Twenty vacuum lifters a year need a lid for the top of the lift tube, which holds up to 280 mbar of vacuum, pulls down with 1.27 kN and turns with the lid. The tube ends in a rubber cuff of 240 mm bore, 45 mm long, held by a hose clip. On top, on the axis, sits the outer ring of an 80 mm ball bearing, 16 mm wide, under a housing with six M6 screws on a 110 mm circle that leaves the ring's lowest 4 mm free and seals on the lid's top face with an 80 x 2 mm O-ring round the bearing; below hangs a valve cup, 148 mm across, with six M6 screws on a 136 mm circle and an O-ring of about 125 mm, and a spindle with its circlip, 61 mm across, must pass between the two.

Everything here is round and must be airtight, so the cap is turned from 6061 in two chuckings, without a weld that could leak.

The skirt is 240 mm across and 45 mm long, to fill the cuff. Its 6 mm wall backs up the clip, and a 270 mm rim stops the cuff. The outer corner at the skirt's foot is chamfered 2 mm so that the cuff slides on.

The middle is a web 20 mm thick. From above, a seat 80 mm across and 4 mm deep takes the free end of the bearing's ring and so centres the housing. From below, a recess of 148.2 mm, 1.5 mm deep, centres the cup. A 72 mm bore lets spindle and circlip through.

The thick web lets all twelve M6 threads end blind, so no air passes along a screw. The lower six stand 30 degrees from the upper six, which keeps the holes apart.

CAD program (CadQuery, mm):

```python
"""Top cap."""

import cadquery as cq

PITCH = {3: 0.5, 4: 0.7, 5: 0.8, 6: 1, 8: 1.25, 10: 1.5, 12: 1.75}  # ISO 261 coarse
TAP_DRILL = {3: 2.5, 4: 3.3, 5: 4.2, 6: 5, 8: 6.8, 10: 8.5, 12: 10.2}
DRILL_POINT = 0.3  # of the diameter, at 118 degrees
SHELL_D = 240
CUFF_L = 45
TOP_CAP_D, TOP_CAP_T, TOP_CAP_WALL, TOP_CAP_WEB, TOP_CAP_BORE = 270, 8, 6, 20, 72
CUP_D = 148
CUP_PCD = 136
CUP_THREAD = 10.5
CUP_SINK = 1.5
CUP_PLAY = 0.2
BEARING, BEARING_SINK = (50, 80, 16), 4  # 6010, on k5 and in K7
HOUSING_PCD = 110
HOUSING_THREAD = 11.5


def drill_depth(size, thread):
    return thread + 3 * PITCH[size]


def half_section(points):
    """The outline from (diameter, height) corners; a third number chamfers that corner."""
    corners, out = [cq.Vector(p[0] / 2, p[1]) for p in points], []
    for k, (corner, point) in enumerate(zip(corners, points)):
        near = (corners[k - 1], corners[(k + 1) % len(corners)])
        out += [corner + (n - corner).normalized() * point[2] for n in near] if len(point) > 2 else [corner]
    return out


def turned(*points):
    """A turned piece from its half section."""
    return cq.Workplane("XZ").polyline(half_section(points)).close().revolve(360, (0, 0, 0), (0, 1, 0))


def tapped(size, thread):
    """The cutter of a tapped hole, along -z."""
    drill, depth = TAP_DRILL[size], drill_depth(size, thread)
    return turned((0, 0), (size, 0), (size, -thread), (drill, -thread), (drill, -depth), (0, -depth - DRILL_POINT * drill))


inside, under = SHELL_D - 2 * TOP_CAP_WALL, TOP_CAP_T - TOP_CAP_WEB
cap = turned(
    (inside, -CUFF_L, 1), (SHELL_D, -CUFF_L, 2), (SHELL_D, 0), (TOP_CAP_D, 0, 1), (TOP_CAP_D, TOP_CAP_T, 1), (BEARING[1], TOP_CAP_T, 0.5),
    (BEARING[1], TOP_CAP_T - BEARING_SINK), (TOP_CAP_BORE, TOP_CAP_T - BEARING_SINK), (TOP_CAP_BORE, under + CUP_SINK),
    (CUP_D + CUP_PLAY, under + CUP_SINK), (CUP_D + CUP_PLAY, under), (inside, under),
)

housing_holes = (
    cq.Workplane("XY", origin=(0, 0, TOP_CAP_T))
    .polarArray(HOUSING_PCD / 2, 0, 360, 6)
    .eachpoint(tapped(6, HOUSING_THREAD).val().moved, True)
)
cup_holes = (
    cq.Workplane(cq.Plane((0, 0, under + CUP_SINK), (1, 0, 0), (0, 0, -1)))
    .polarArray(CUP_PCD / 2, 30, 360, 6)
    .eachpoint(tapped(6, CUP_THREAD).val().moved, True)
)

result = cap.cut(housing_holes).cut(cup_holes)  # blind, so that no air passes them
```
